The central floor of a 0.5 kg racing quadcopter clamps four arms against a lower plate and carries the electronics. From the craft's centre, with x toward the tail, M3 arm screws come up at (±33.3, ±8.5), (±41.9, ±15.0) and (±30.6, ±18.9) mm; the last four end in 25 mm standoffs of 6 mm diameter. More standoffs stand at (−51, ±16) and (66, ±19), and the circuit boards use M3 on a 30.5 mm square. A camera mount, 24 mm wide, stands on the nose from x = −69 mm back to the front standoffs. A supply socket rests on the tail, from x = 74 mm. Each arm brings about 4.5 N of thrust. The craft runs on an indoor test stand and does not crash; 100 a year are wanted.

Bare circuit boards sit just above this plate, so an insulating sheet is safer than aluminium. Without crashes to survive, phenolic laminate will do in place of dearer carbon fibre. It is routed from 2 mm sheet; the plate works as one skin of a sandwich with the arms as its core, so it need not be stiff alone.

The outline follows the holes. It is 50 mm wide over the arm roots, which leaves about 4 mm of material outside the outermost holes. It narrows at the nose, which runs forward to x = −74 mm to carry the camera mount, and runs back to x = 79 mm to carry the supply socket, 153 mm in all.

All twenty holes are 3.2 mm, so one cutter and one size serve every M3 screw. Two rounded windows, one at the centre and one near the tail, complete the plate.

CAD program (CadQuery, mm):

```python
"""Main plate."""

import math
import cadquery as cq

MOTOR_X, MOTOR_Y, SWEEP = 60, 86, 19
LIMB_BOLTS = [(-73, 6), (-73, -6), (-82, 0)]
MAIN_T = 2
MAIN_SIDE = [(-66, -12, 8), (-46, -18, 7), (46, -18, 7), (74, -19, 5)]
MAIN_WINDOWS = [(0, 18, 18), (56, 14, 16)]  # x, length, width
WINDOW_R = 3
NOSE_POST, TAIL_POST = (-51, 16), (66, 19)
BOARD_HOLE = 3.2
STACK = 30.5
SIDES = (1, -1)
QUARTERS = [(-1, 1), (1, 1), (1, -1), (-1, -1)]  # front right, rear right, rear left, front left


def outline(circles):
    """The closed belt that is laid anticlockwise round circles (x, y, r)."""
    ways = []
    for (x0, y0, r0), (x1, y1, r1) in zip(circles, circles[1:] + circles[:1]):
        ways.append(math.atan2(y1 - y0, x1 - x0) + math.asin((r0 - r1) / math.hypot(x1 - x0, y1 - y0)))

    def touch(circle, way):
        return circle[0] + circle[2] * math.sin(way), circle[1] - circle[2] * math.cos(way)

    belt = cq.Workplane("XY").moveTo(*touch(circles[0], ways[-1]))
    for k, circle in enumerate(circles):
        come, go = ways[k - 1], ways[k]
        if k:
            belt = belt.lineTo(*touch(circle, come))
        turn = (go - come) % math.tau
        belt = belt.threePointArc(touch(circle, come + turn / 2), touch(circle, go))
    return belt.close()


def flipped(circles):
    """The other side of an outline that is symmetric about the x axis."""
    return [(x, -y, r) for x, y, r in reversed(circles)]


def square(side):
    return [(sx * side / 2, sy * side / 2) for sx, sy in QUARTERS]


LIMBS = [cq.Location((sx * MOTOR_X, sy * MOTOR_Y, 0), (0, 0, 1), sy * (90 - sx * SWEEP)) for sx, sy in QUARTERS]
ROOT_HOLES = [(limb * cq.Location((x, y, 0))).toTuple()[0][:2] for limb in LIMBS for x, y in LIMB_BOLTS]
END_POSTS = [(x, s * y) for x, y in (NOSE_POST, TAIL_POST) for s in SIDES]
MAIN_HOLES = [*ROOT_HOLES, *END_POSTS, *square(STACK)]

plate = (
    outline(MAIN_SIDE + flipped(MAIN_SIDE))
    .extrude(MAIN_T)
    .faces(">Z")
    .workplane(origin=(0, 0, 0))
    .pushPoints(MAIN_HOLES)
    .hole(BOARD_HOLE)
)
for x, length, width in MAIN_WINDOWS:
    window = cq.Workplane("XY").center(x, 0).rect(length, width).extrude(MAIN_T).edges("|Z").fillet(WINDOW_R)
    plate = plate.cut(window)

result = plate
```
